- Two of these, one turned over on the other, hold 18 ceramic briquettes between a burner and a grate.
- Briquette: an octagon 50 mm across flats, with a belt 58 mm across and 12 mm thick round its middle. It stands 2.5 mm out of the belt on each face and weighs 70 g.
- The two parts are held 13 mm apart by four sleeves of 8 mm diameter with M4 screws. Their places are free.
- The pair rests on firebox shelves at both ends. Datum at the zone's middle: shelves from y = ±199 to ±215, with upright walls beyond.
- Zones are 240 mm apart, with a 1.2 mm plate standing between them.
- Burner ports lie below at x = ±46 and ±64. Hot gas, and a long match, must get through.
- About 400 °C, dripping fat; washed by hand.
- 12,000 a year.

At 12,000 a year a die pays: the sheet is pierced and blanked in one stroke, then deburred all round and in every opening, as burrs would cut the hands that wash it, and flanged on a brake. It is 0.8 mm stainless 304, as the briquettes weigh only 1.3 kg together.

The tray is 232 × 424 mm. Its ends lie 13 mm on the shelves. At 400 °C it grows 2.9 mm, and 6 mm is free.

Eighteen windows of 52 mm, three by six, let the briquettes' faces through and hold their belts by 3 mm at each flat. The columns are 77 mm apart, which leaves room for twelve vents of 15 × 52 mm beside the inner port rows. The webs between vents and windows are 5 mm.

The screw holes sit at x = ±38.5, y = ±128, in the 12 mm webs between vents, where the sleeves miss the belts. The long sides are turned up 7 mm. They stiffen the span, and the two halves nearly meet, with a gap of 0.6 mm.

The part in CadQuery (millimetres):

```python
"""Briquette tray."""

import cadquery as cq

THIN = 0.8
CLEAR = 4.5
BRIQ_TRAY = (232, 424, 7)
BRIQ_W = 50
BRIQ_VENT = 15
BRIQ_GRID = (77, 64, 3, 6)
BRIQ_SCREWS = (BRIQ_GRID[0], 4 * BRIQ_GRID[1], 2, 2)

(w, length, h), (across, along, columns, rows) = BRIQ_TRAY, BRIQ_GRID

inside = (
    cq.Workplane("XY", origin=(0, 0, THIN))
    .box(w - 2 * THIN, length, h, centered=(True, True, False))
    .edges("|Y and <Z")
    .fillet(THIN)
)
openings = (
    cq.Workplane("XY")
    .rarray(*BRIQ_GRID)
    .rect(BRIQ_W + 2, BRIQ_W + 2)
    .rarray(across, along, columns - 1, rows)
    .rect(BRIQ_VENT, BRIQ_W + 2)
    .extrude(THIN)
    .edges("|Z")
    .fillet(3)
)
screws = cq.Workplane("XY").rarray(*BRIQ_SCREWS).circle(CLEAR / 2).extrude(THIN)

result = (
    cq.Workplane("XY")
    .box(w, length, h, centered=(True, True, False))
    .edges("|Y and <Z")
    .fillet(2 * THIN)
    .cut(inside)
    .cut(openings)
    .cut(screws)
)
```
